Two glass vessels stand one above the other beside a vertical support rod. Each is held by its own clamp, and this part joins a clamp to the rod. One design must serve both places. Distances are from the vessels' common axis, along the part.

- Rod end: a clamping block with a 6.1 mm cross hole, from 67 to 83 mm. A thumb screw bears on the part there, and it must slide for adjustment.
- Lower clamp: a plastic clip with a blind hole of 5.95 mm, from 19 to 27 mm.
- Upper clamp: a band of 2 mm stainless 304 strip, outer face at 46.5 mm, to be joined permanently.
- Worst load: 30 N of glass and liquid hanging on one clamp, at the vessel's axis.
- Solvent vapour and drips.
- 3,000 a year, two in each machine.

One plain pin serves both clamps: 6 mm bright bar, faced to 72 mm and chamfered 0.5 mm at each end. It presses into the clip's 5.95 mm hole and slides in the block's 6.1 mm one.

The upper place settles the material. The pin is welded to the band there, and 304 welds well where free-cutting 303 tends to crack.

The lower place settles the length. From the bottom of the clip's hole to the far side of the block is 64 mm, so 72 mm leaves about 8 mm for adjustment. At the upper clamp the same pin stands some 35 mm past the block, which does no harm and saves a second part.

If one clamp takes all 30 N, the lever to the block is 67 mm. The stress is 30 × 67 / 21.2 mm³ = 95 MPa, under half the yield of 304.

CAD program (OpenSCAD, mm):

```openscad
// Clamp stem. z = 0 is the end at the clamp: 19 mm from the vessels' axis
// at the lower clamp, 46.5 mm at the upper.

$fn = 96;

STEM_D = 6;
STEM_L = 72;

function bar(d, z0, z1, edge = 0.5) = [
    [0, z0], [d / 2 - edge, z0], [d / 2, z0 + edge],
    [d / 2, z1 - edge], [d / 2 - edge, z1], [0, z1]
];

profile = bar(STEM_D, 0, STEM_L);

rotate_extrude()
    polygon(profile);
```
